One pipe feeds all four taps of a gas hob: 8 kW of natural gas at 20 mbar, leak-tested at 150 mbar. 40,000 a year.

Datum: the vertical axis of the inlet fitting. Everything lies on one level.

- The inlet's socket faces the front. It has a 16.03 mm bore, from 12 to 3 mm in front of the datum.
- The taps sit behind the pipe, on saddles for a 16 mm outside diameter, with the pipe's axis 408 mm in front of the datum. Their spigots, 6 mm across where they enter, are 49, 106.5, 164 and 221.5 mm to the left. Clamps 12 mm wide hold them.
- Two brackets, 20 mm wide, are brazed on: one behind the pipe, 275 mm to the left; one on the left of the run to the inlet, 352 mm in front.

Beyond the last tap and bracket the pipe is closed by a plug. Damp kitchen air surrounds it.

A single bent tube joins the tap row to the inlet, with no joint between them to leak. Its 16 mm diameter suits the taps' saddles. With a 1 mm wall the bore is 14 mm, or 154 mm². At full load 0.21 l/s flows, only 1.4 m/s, so all taps see nearly the same pressure.

Mild steel S235 takes the brazed fittings. Zinc plating follows the brazing, which would burn it off.

The one bend has a 32 mm radius, twice the diameter, so the wall does not buckle. It starts 17 mm beyond the nearest hole's centre, which keeps that hole round and its clamp on straight tube.

Four 6.3 mm holes pierce the rear wall only and give the 6 mm spigots a little play. The closed end runs 5 mm past its bracket, room for a plug. The other end enters the socket by 8.5 mm and stops 0.5 mm short of its floor.

The part in CadQuery (millimetres):

```python
"""Rail. The inlet fitting's vertical axis, the brief's datum, stands at x = 240, y = 187; x runs to the right, y to the rear, and the pipe's axis lies at z = 0."""

import cadquery as cq

KNOB_X = 31.5
KNOB_Y = -202.5
KNOB_PITCH = 57.5
TAPS = [KNOB_X + k * KNOB_PITCH for k in range(4)]
INLET_X = -13
RAIL_OFF = 18.5
RAIL_D, RAIL_WALL, RAIL_BEND, RAIL_HOLE = 16, 1, 32, 6.3
RAIL_Y, RAIL_START, INLET = KNOB_Y - RAIL_OFF, -50, (240, 187)

rail_path = (
    cq.Workplane("XY")
    .moveTo(RAIL_START, RAIL_Y)
    .lineTo(INLET[0] - RAIL_BEND, RAIL_Y)
    .tangentArcPoint((INLET[0], RAIL_Y + RAIL_BEND), relative=False)
    .lineTo(INLET[0], INLET[1] - 3.5)
)

rail = (
    cq.Workplane("YZ", origin=(RAIL_START, RAIL_Y, 0))
    .circle(RAIL_D / 2)
    .circle(RAIL_D / 2 - RAIL_WALL)
    .sweep(rail_path)
)

holes = (
    cq.Workplane("XZ", origin=(0, RAIL_Y, 0))
    .pushPoints([(x + INLET_X, 0) for x in TAPS])
    .circle(RAIL_HOLE / 2)
    .extrude(-RAIL_D)
)

result = rail.cut(holes)
```
